- A bicycle brake is centred by turning its pivot, and this piece must then keep that angle against the frame.
- It sits on an M6 stud, between the painted face of the frame's bridge and the flat face of a soft steel nut, 14.6 mm across.
- It must grip both faces by itself once the mounting nut squeezes the stack with 8.3 kN.
- Room: no wider than the nut's face, and up to 3 mm thick.
- It has to survive being loosened and tightened again, in rain and road salt.
- Yearly need: 100,000.

Friction alone depends on paint and grease, so the washer bites. It has 28 teeth round its rim, standing 0.3 mm out of each face. They sit near the largest radius the nut allows, about 6.6 to 6.9 mm, where each holds the most torque. The squeeze gives every tooth about 300 N (8.3 kN / 28).

Teeth on both faces suit pressing from powder: the die forms the star-shaped outline, about 13.7 mm across, and the punches form the raised teeth. Stamping would need a further forming step for them. The steel is sintered and hardened so that the teeth outlast several mountings, then sealed, nickel plated and baked.

The body between the teeth is 1.7 mm thick, and a 6.3 mm hole clears the stud.

The part in FreeCAD (millimetres):

```python
"""Serrated washer."""

import math

import FreeCAD as App
import Part
from FreeCAD import Vector

STAR_D, STAR_T, STAR_TEETH, STAR_DEPTH, STAR_R, STAR_HOLE = 13.8, 2.3, 28, 0.6, 0.3, 6.3
STAR_BITE, STAR_FACE_D, STAR_CREST_D = 0.3, 12.2, 13.2  # the teeth rise out of both faces, into the frame and the lock nut
STAR = [Vector((STAR_D / 2 + rise) * math.cos(angle), (STAR_D / 2 + rise) * math.sin(angle), 0)
        for tooth in range(STAR_TEETH) for part, rise in ((0, STAR_R), (0.5, -STAR_DEPTH - STAR_R))
        for angle in [math.radians((tooth + part) * 360 / STAR_TEETH)]]


star = Part.Face(Part.makePolygon(STAR + STAR[:1])).extrude(Vector(0, 0, STAR_T))
star = star.makeFillet(STAR_R, [e for e in star.Edges if e.BoundBox.ZLength > STAR_T / 2])

hole = Part.makeCylinder(STAR_HOLE / 2, STAR_T)
bottom_bite = Part.makeCone(STAR_CREST_D / 2, STAR_FACE_D / 2, STAR_BITE)
top_bite = Part.makeCone(STAR_FACE_D / 2, STAR_CREST_D / 2, STAR_BITE, Vector(0, 0, STAR_T - STAR_BITE))

washer = star.cut(hole).cut(bottom_bite).cut(top_bite)

result = washer
Part.show(result)
```
